The upper frame of a robot's scissor lift has two lengthwise steel channels and needs cross members.
- The channels' tops are level and form the datum. Each is 25 mm wide, and their outer faces lie 370 mm apart.
- The deck's sheet lies 20 mm above the datum.
- Four lugs hang from the front member in two pairs, about 139 mm each side of the middle. Their feet are 44 mm long, in the channels' direction, and welded on. Together they bring up to 1.1 kN.
- For service, slings round both members hoist the whole 75 kg module.
- The members also keep the channels parallel, as rollers run in them.

Two per robot, 80 a year; dry indoor use.

With only 20 mm between channels and deck, the member has to be flat and wide. I take rectangular tube 60 × 20 × 2 mm in S235, laid flat. It fills the height exactly, and its 60 mm leave 8 mm for the weld on each side of a lug's foot.

Strength is no problem. A pair of lugs brings 550 N at 33 mm from the channel's middle, or 18 N m; on a section modulus of about 2,030 mm³ that is 9 MPa. Hoisting puts 368 N on each beam, at worst in mid-span, and stays below 20 MPa.

At 370 mm long, the tube ends flush with the channels' outer faces and lies on their full width, so the welds hold them parallel. It is cut square from stock, with no holes. The closed section also resists twisting when the lugs are pulled lengthwise.

CAD program (build123d, mm):

```python
"""Lift beam, drawn on end: z runs along its length, x in the channels' direction, and the face at y = -10 lies on the channels' tops."""

from math import acos, sin, tan
from build123d import *

TRACK_X = 185
BEAM = (60, 20, 2)


def rounded_corner(before, corner, after):
    """A sharp corner's point, or the start, middle and end of a round one."""
    b, r = Vector(corner[:2]), sum(corner[2:])
    if not r:
        return [b]
    u, v = (Vector(before[:2]) - b).normalized(), (Vector(after[:2]) - b).normalized()
    half = acos(u.dot(v)) / 2
    return [b + u * (r / tan(half)), b + (u + v).normalized() * (r / sin(half) - r), b + v * (r / tan(half))]


def with_neighbours(corners):
    return list(zip(corners[-1:] + corners[:-1], corners, corners[1:] + corners[:1]))


def outline(corners):
    """A sketch through corners (x, y), or (x, y, radius) where they are rounded."""
    turns = [rounded_corner(*three) for three in with_neighbours(corners)]
    with BuildSketch() as sketch:
        with BuildLine():
            for _, turn, following in with_neighbours(turns):
                if len(turn) == 3:
                    ThreePointArc(*turn)
                Line(turn[-1], following[0])
        make_face()
    face = sketch.sketch.face()
    return face if face.normal_at().Z > 0 else -face


def rectangle(w, h, r=0, at=(0, 0)):
    return outline([(at[0] + i * w / 2, at[1] + j * h / 2, r) for i, j in ((-1, -1), (1, -1), (1, 1), (-1, 1))])


def box_tube(w, h, wall, length):
    with BuildPart() as piece:
        extrude(rectangle(w, h, 1.5 * wall), length)
        extrude(rectangle(w - 2 * wall, h - 2 * wall, 0.5 * wall), length, mode=Mode.SUBTRACT)
    return piece.part


result = box_tube(*BEAM, 2 * TRACK_X)
```
